A lift carriage hangs on two 16B-1 roller chains. This bolt joins one chain to the carriage. All distances run down from the axis of the chain's end pin.

- The connecting link has an 8.28 mm pin and 25 mm between its plates.
- The carriage's block has a 16.5 mm bore and lies from 64 to 104 mm. It rests on an 8 mm washer below, whose height must be adjustable to level the carriage.
- If the chain goes slack, the bolt must fall 50 mm freely through the block, then stop.
- The chain's other end is pinned at 228.6 mm to an eye, whose top is at 186.6 mm, with an M16 thread 30 mm deep.
- Pull: 7.7 kN, or 15.3 kN if the other chain breaks.
- 80 a year.

The bolt is turned from 42CrMo4 bar, bought quenched and tempered, because its thread carries a hanging load. At 15.3 kN the M16 thread sees 15,300 / 157 = 97 MPa, the highest stress in the bolt.

The head is 25 mm in diameter to fill the connecting link, with an 8.3 mm cross hole for the pin. It tapers to the 16 mm shank and ends 14 mm below the pin. That leaves 50 mm to the block: the free fall asked for, after which the head stops it.

The lower 112 mm is threaded, starting just inside the block. There is room under the washer for two nuts that level the carriage, then a nut that locks the eye. The bolt reaches 208.6 mm, which puts 22 mm of thread in the eye. It is left oiled.

CAD program (CadQuery, mm):

```python
"""Chain anchor."""

import cadquery as cq

PITCH = 25.4  # ISO 606 16B-1
RETURN_Z = 108
ANCHOR_PINS = (32, 41)
EYE_PIN_Z, ANCHOR_Z = (RETURN_Z + k * PITCH for k in ANCHOR_PINS)
ANCHOR_D = 25
ANCHOR_END = 12
ANCHOR_NECK = 14
ANCHOR_SHANK = 16
CHAIN_PIN = 8.3
EYE_L = 42
EYE_GRIP = 22
ANCHOR_L = ANCHOR_Z - EYE_PIN_Z - EYE_L + EYE_GRIP


def turned(profile):
    """A profile of (diameter, z), revolved about z."""
    return (
        cq.Workplane("XZ")
        .polyline([(d / 2, z) for d, z in profile])
        .close()
        .revolve(360, (0, 0), (0, 1))
    )


# about the pin of the chain's connecting link (ISO 606 16B-1); M16 at its lower end
bolt = turned([
    (0, ANCHOR_END),
    (ANCHOR_D, ANCHOR_END),
    (ANCHOR_D, 4 - ANCHOR_NECK),
    (ANCHOR_SHANK, -ANCHOR_NECK),
    (ANCHOR_SHANK, 1.5 - ANCHOR_L),
    (ANCHOR_SHANK - 3, -ANCHOR_L),
    (0, -ANCHOR_L),
])
bolt = bolt.cut(cq.Workplane("XZ").circle(CHAIN_PIN / 2).extrude(ANCHOR_D, both=True))

result = bolt
```
